- Holds the one doublet in a microscope objective that is shifted sideways to remove coma, by up to 0.1 mm in any direction.
- Datum: rear face of the fixed cell in front; distances run rearward.
- That cell has a rim, 9.21 mm diameter and 0.93 mm high, with a root radius of up to 0.2 mm.
- Lens barrel: 11 mm bore. Three M1.6 screws, 120 degrees apart at 3.5 mm, push on this cell.
- Doublet: 8.5 mm diameter; front radius 30.2 mm, vertex at 1.84 mm; flat rear at 5.14 mm with a 0.3 mm bevel; needs 7.9 mm clear.
- Fixed cell behind: flat face at 4.4 mm, recess 9.6 mm diameter and 1.7 mm deep.
- It slides under a clamp force of about 40 N.
- Annual quantity 20,000; dark surfaces.

To shift by 0.1 mm the cell must be loose in the barrel. I make it 10.7 mm outside, which allows 0.15 mm each way. The clamp's friction holds it while the screws move it.

Both ends need the same freedom. At the front a 9.6 mm recess, 1.3 mm deep, surrounds the neighbour's rim with 0.195 mm to spare. Its mouth has a 0.15 mm chamfer, which clears the radius at the rim's root so that the flat faces stay in contact.

The doublet sits in an 8.51 mm seat against a 0.8 mm ledge with a 7.9 mm opening. A thin rim is burnished over its rear bevel, so the material is ductile C260 brass, turned and blackened. That rim is 9.21 mm outside and stands 0.98 mm into the recess behind, again with 0.195 mm all round.

CAD program (OpenSCAD, mm):

```openscad
// Centring cell.

$fn = 96;

CLOSE = 0.01;  // play of the burnished lens in its seat
EDGE = 0.15;
CELL_BORE = 11;
CENTRING_PLAY = 0.3;  // 0.15 each way; all other plays together ask for 0.1 at most
// [radius, gap to the next face]
FACES = [[undef, 0.3], [-1.62, 2.29], [-2, 0.1],  // 0-2 front lens, glass 517642 set in 883408
         [-11, 1.4], [-5.44, 0.8],  // 3-4 meniscus, 497816
         [29.3, 0.8], [6.82, 3.7], [-8.66, 0.2],  // 5-7 front doublet, 847238 and 593673
         [30.2, 0.8], [7.21, 2.5], [undef, 0.2],  // 8-10 middle doublet, 847238 and 755523
         [5.68, 2], [11.6, 1.1], [17.8, 4], [1.91, 3.25],  // 11-14 triplet, 883408, 805254 and 847238
         [-2.35, 1], [-7.8, 2.2], [-4.27, 0]];  // 15-17 rear doublet, 603654 and 883408
GLASS_AT = 0.05;  // the metal tip meets the slide before the glass does
LENS_BEVEL = 0.3;
POLISHED_D = [[3, 5.4], [14, 3.2], [15, 3.9]];  // hollow faces have a flat land outside this diameter

// burnished rims and the room for them
RIM_WALL = 0.35;
RIM_FREE = 0.4;
RECESS_D = 9.6;
LEDGE = 0.8;

PUPIL_D = 6.45;  // the front doublet's black ledge is the aperture stop for NA 1.25

// first and last face, diameter, clear bore
FRONT_DOUBLET = [5, 7, 8.5, PUPIL_D];
MIDDLE_DOUBLET = [8, 10, 8.5, 7.9];

function round_tenth(x) = round(10 * x) / 10;

function vertex_at(n) = n == 0 ? GLASS_AT : vertex_at(n - 1) + FACES[n - 1][1];

// How far lens face n lies behind the tip at diameter d.
function face_at(n, d) =
    let (r = FACES[n][0],
         height = min([d, for (p = POLISHED_D) if (p[0] == n) p[1]]) / 2)
    vertex_at(n) + (r ? r * (1 - sqrt(1 - pow(height / r, 2))) : 0);

function cell_end(group) =
    round_tenth(face_at(group[1], group[2] - 2 * LENS_BEVEL) - LENS_BEVEL - RIM_FREE);

// A half section to revolve, from [diameter, z] corners.
module section(corners) {
    polygon([for (c = corners) [c[0] / 2, c[1]]]);
}

group = MIDDLE_DOUBLET;
outside = CELL_BORE - CENTRING_PLAY;

d = group[2];
clear = group[3];
front = cell_end(FRONT_DOUBLET);
seat = d + CLOSE;
length = cell_end(group) - front;
ledge = face_at(group[0], clear) - front;
recess = round_tenth(ledge - LEDGE);
knee = face_at(group[1], d - 2 * LENS_BEVEL) - front - LENS_BEVEL - CLOSE / 2;
rim = seat + 2 * RIM_WALL;
lip = seat - 2 * LENS_BEVEL;
lean = RIM_WALL * sqrt(0.5);

rotate_extrude()
    section([
        // body
        [outside - 2 * EDGE, 0],
        [outside, EDGE],
        [outside, length - EDGE],
        [outside - 2 * EDGE, length],
        // burnished rim
        [rim, length],
        [rim, knee + 2 * lean - RIM_WALL],
        [lip + 2 * lean, knee + LENS_BEVEL + lean],
        [lip, knee + LENS_BEVEL],
        [seat, knee],
        // lens seat and clear bore
        [seat, ledge],
        [clear, ledge],
        [clear, recess],
        // the recess's mouth clears the root of the next rim
        [RECESS_D, recess],
        [RECESS_D, EDGE],
        [RECESS_D + 2 * EDGE, 0]
    ]);
```
